- The core of a hand knob that clamps a removable wash head to its arm.
- Datum: the arm's top face, on the knob's axis. The arm is 12 mm thick and has an 8.1 mm slot there, open to the front.
- Below, the head's holder has an M5 thread, from 2 to 18 mm under the datum. The stud draws it upwards and slides out through the slot with the head.
- A polypropylene knob is moulded round the core. Its hub begins 4 mm above the datum, is 13 mm across there, and ends at 27.5 mm. The widest rim lies 17 to 20.5 mm up.
- Users tighten with up to 0.6 N m, and loosen by one turn to free the head.
- Worst loads: a 310 N pull along the axis; 100 N sideways on the rim while loosened.
- Salt buffer, 70% ethanol, 50 C bath.
- 500 a year.

A hand leaning on the loosened knob is the hard case, because then no clamping force holds it upright and the thread may take all the bending. The 100 N acts about 22 mm above the thread relief, which is 3.8 mm thick: 2,200 N mm over 5.4 mm3 is about 410 MPa. Annealed 303 would bend at that, so the stud is 17-4PH. The 310 N pull alone gives only 27 MPa.

A 14 mm collar, 4 mm thick, presses on the arm and laps the slot by 3 mm at each side. The M5 thread reaches 12 mm below it, so about 10 mm can engage in the holder. The relief under the collar lets the thread be cut cleanly.

The shank inside the knob is 7 mm thick and 20.5 mm long, with 3 mm of plastic over its end. Were it plain and round, only the moulding's grip would pass the torque: 600 N mm spread over the shank is about 0.4 MPa of shear. Polypropylene does not bond to steel, and its shrink grip slackens with time and in the 50 C bath, so the knob could slip round or pull off a plain shank. The upper 18 mm therefore have a straight knurl of 0.8 mm pitch; the plastic in its grooves carries the 600 N mm at about 0.4 MPa of shear. The knurled knob still needs a torque test.

Between collar and knurl is a neck, 5 mm thick and 2.5 mm high. The plastic that fills it hooks under the knurl and keeps the knob from pulling off: a 100 N tug presses on 14 mm2 there, with about 7 MPa. The hand leaning on the rim acts about 16 mm above the neck's foot: 1,600 N mm over 12.3 mm3 is about 130 MPa, well below the stress in the thread relief.

All of it is round, so it is turned from bar, and the knurl is rolled on the same lathe.

CAD program (OpenSCAD, mm):

```openscad
// Knob stud.

$fn = 96;

COARSE = [[2, 0.4], [2.5, 0.45], [3, 0.5], [4, 0.7], [5, 0.8]];
COLLAR = 4;
KNOB_THREAD = 12;

// Revolves a (radius, z) outline about z.
module turned(profile) {
    rotate_extrude()
        polygon(profile);
}

RELIEF = 1.6;

// The outline of a thread below z = 0, from the axis: chamfer, major diameter, relief.
function threaded_end(d, length) =
    let (root = d / 2 - 0.75 * lookup(d, COARSE))
    [
        [0, -length],
        [root, -length],
        [d / 2, d / 2 - root - length],
        [d / 2, -RELIEF],
        [root, -RELIEF],
        [root, 0]
    ];

SHANK_R = 3.5;
SHANK_TOP = 24.5;
NECK_R = 2.5;
NECK_TOP = 6.5;
KNURL_TEETH = 27;
KNURL_DEPTH = 0.4;
KNOB_STUD_OUTLINE = concat(
    threaded_end(5, KNOB_THREAD),
    [
        [7, 0],
        [7, COLLAR],
        [NECK_R, COLLAR],
        [NECK_R, NECK_TOP + 1],  // the neck runs on into the knurled shank
        [0, NECK_TOP + 1]
    ]
);

// The shank above the neck, with a straight knurl; SHANK_R reaches to its crests.
module knurled_shank() {
    translate([0, 0, NECK_TOP])
        linear_extrude(height = SHANK_TOP - NECK_TOP)
            polygon([
                for (i = [0 : 2 * KNURL_TEETH - 1])
                    let (a = i * 180 / KNURL_TEETH, r = SHANK_R - (i % 2) * KNURL_DEPTH)
                    [r * cos(a), r * sin(a)]
            ]);
}

union() {
    knurled_shank();
    turned(KNOB_STUD_OUTLINE);
}
```
